The toothed belt of a linear axis returns round an idler, which needs something to run on. It is held from one side only.

- Support: an aluminium holder 12 mm thick, with a 7 mm reamed bore. Measure from its face.
- Idler: 15 mm wide, middle of the belt 10 mm from that face. It runs on two 686 bearings (6 × 13 × 5 mm), flush with its sides; their inner rings are 8.2 mm in outside diameter.
- Only the inner rings may be touched at the sides.
- The idler is kept on by an E-clip DIN 6799-4, 0.7 mm thick, and must come off for new bearings.
- Belt pull on the idler: up to 400 N, at right angles to the axis. To stay taut at the drive's peak of 134 N, the belt needs about as much tension; with up to half of the peak on top, each of its two strands at the idler carries 200 N.
- Dry indoor air; 150 a year.

With one-sided support, bending decides. At the foot of the 6 mm journal the pull has a lever of 7.5 mm: 400 × 7.5 / 21 mm³ = 143 MPa. Stainless 303 yields at about 200 MPa or more, so it bears that; it also turns well and needs no plating that would spoil the fits.

The stub is 7.03 mm in diameter for a press fit in the 7 mm bore, and 11 mm long, so it stays inside the 12 mm holder. A collar of 8.2 mm stops it at the face. The collar is 2.5 mm long, which puts the belt's middle at 10 mm, and it touches only the inner ring.

The journal is turned to 5.99 mm, so that the bearings slide on by hand. The clip's groove, 4 mm in diameter and 0.8 mm wide, begins 15.5 mm beyond the collar. It lies outside the loaded length, so its thin section carries no bending.

The clip is 9 mm across. Straight on the outer bearing, it would reach 0.4 mm past the inner ring all round, where it could rub on the bearing's shield. So a ring 6.1 mm inside, 8 mm outside and 0.5 mm thick, turned from the same steel, goes between bearing and clip. It touches only the inner ring, and the groove leaves room for it beyond the idler's 15 mm.

The part in CadQuery (millimetres):

```python
"""Idler axle."""

import cadquery as cq

PRESS = 0.03
IDLER_BEARING = (6, 13, 5, 8.2)
E_CLIP, CLIP_GROOVE_W = (4, 9, 0.7), 0.8  # DIN 6799: groove, outside, thickness
CLIP_RING = (6.1, 8, 0.5)  # inside, outside, thickness; a loose ring that keeps the clip off the bearing's shield
BRACKET_T = 12
IDLER_W, IDLER_COLLAR, IDLER_STUB = 15, 2.5, 7


def turned(*profile):
    """A body of revolution about z from points (radius, z)."""
    return cq.Workplane("XZ").polyline(profile).close().revolve(360, (0, 0, 0), (0, 1, 0))


def axle_profile(stub, stub_l, collar, collar_l, journal, journal_l):
    """Pressed in up to its collar at z = 0; an E-clip keeps the bearings on."""
    s, j, clip = (stub + PRESS) / 2, (journal - 0.01) / 2, collar_l + journal_l
    groove, groove_w, end = E_CLIP[0], CLIP_GROOVE_W, clip + CLIP_GROOVE_W + 1
    return [(0, end), (j - 0.3, end), (j, end - 0.3), (j, clip + groove_w), (groove / 2, clip + groove_w), (groove / 2, clip), (j, clip), (j, collar_l),
            (collar / 2, collar_l), (collar / 2, 0), (s, 0), (s, 0.5 - stub_l), (s - 0.3, -stub_l), (0, -stub_l)]


IDLER_AXLE = (IDLER_STUB, BRACKET_T - 1, IDLER_BEARING[3], IDLER_COLLAR, IDLER_BEARING[0], IDLER_W + CLIP_RING[2])

result = turned(*axle_profile(*IDLER_AXLE))
```
